Between the wet deck of a laboratory titrator and the connector step behind it rises a plain painted face, and a decorative strip is wanted to dress it on each of 1,500 instruments a year. The face slopes at 66 degrees; measured from its lower left corner, its flat part is 163 mm long and 17.7 mm high, and it curves away at 3.5 mm radius along the foot and the top. The strip meets methanol, splashes of iodine solution and a wiping cloth, and must stay on when the instrument is set down at three times its weight.

Looks and cleaning matter most here, so I use a flat strip of 0.8 mm stainless steel, laser-cut and brushed. Laser cutting needs no tool of its own for 1,500 a year.

The strip is 158 x 17 mm. The height is the size that counts: 17 mm lies wholly on the 17.7 mm flat, clear of both curves. The corners are rounded to 1.5 mm, so that a cloth doesn't catch. A groove 0.2 mm wide and 0.3 mm deep runs 1 mm inside the edge and sets off a border.

Adhesive tape holds it. The strip weighs 158 x 17 x 0.8 mm³ x 0.008 g/mm³ = 17 g, or 0.5 N at three times its weight, which is very little for 27 cm² of tape. No screw then has to pierce the face. Methanol doesn't harm the steel, but iodine left to dry can pit it, so splashes should be wiped off at once. The cloth should be wet, to rinse the groove too: a dry one doesn't reach into it.

The part in build123d (millimetres):

```python
"""Trim, front up along z. The origin is the middle of its back, which lies 83 mm to the right of the lower left corner of the face's flat part and 8.7 mm up the slope."""

from build123d import *

TRIM, TRIM_R, TRIM_BORDER = (158, 17, 0.8), 1.5, 1


def trim_outline(inset=0):
    return TRIM[0] - 2 * inset, TRIM[1] - 2 * inset, TRIM_R - inset


with BuildPart() as trim:
    with BuildSketch():
        RectangleRounded(*trim_outline())
    extrude(amount=TRIM[2])
    with BuildSketch(Plane.XY.offset(TRIM[2])):  # the groove that sets off its border
        RectangleRounded(*trim_outline(TRIM_BORDER - 0.1))
        RectangleRounded(*trim_outline(TRIM_BORDER + 0.1), mode=Mode.SUBTRACT)
    extrude(amount=-0.3, mode=Mode.SUBTRACT)

result = trim.part
```
